- Stiffens a brake caliper's bracket at its root. The same piece serves two brackets on one machine.
- Each bracket is a flat plate, 74 wide and 9.53 thick, that stands out at least 110 from an upright wall. One wall is flat; the other is a round housing of 111.
- The caliper sits on the other face. Its screws come through 96 or more from the wall, 24 either side of the middle.
- Along the wall, 100 is free.
- If one brake pad lands first, it pushes the bracket with 1,500 N, square to the plate, 61 from the wall.
- 120 a year.

The push of one pad bends the bracket at its root with 1,500 × 0.061 = 92 N m. The bare plate would take the stress, but a brake also needs a stiff seat. A rib 35 high on the middle line makes the root about 20 times stiffer: 112,000 mm⁴ against 5,300.

The rib is a triangle, 70 along the plate and 35 up the wall, laser-cut from 6.35 mm S235 and welded in. It ends before the caliper's screws, so a key reaches them. The inner corner is cut off by 6 to clear the weld between plate and wall. Both tips end in 8 mm flats, since a sharp point would burn away in welding. Its straight edge suits both walls.

The model, in FreeCAD:

```python
"""Brake rib."""

import FreeCAD as App
import Part
from FreeCAD import Vector

T6 = 6.35

width = 70
height = 35
thickness = T6

corners = [(0, 6), (6, 0), (width, 0), (width, 8), (8, height), (0, height)]
points = [Vector(x, y, 0) for x, y in corners]
outline = Part.makePolygon(points + points[:1])

result = Part.Face(outline).extrude(Vector(0, 0, thickness))
Part.show(result)
```
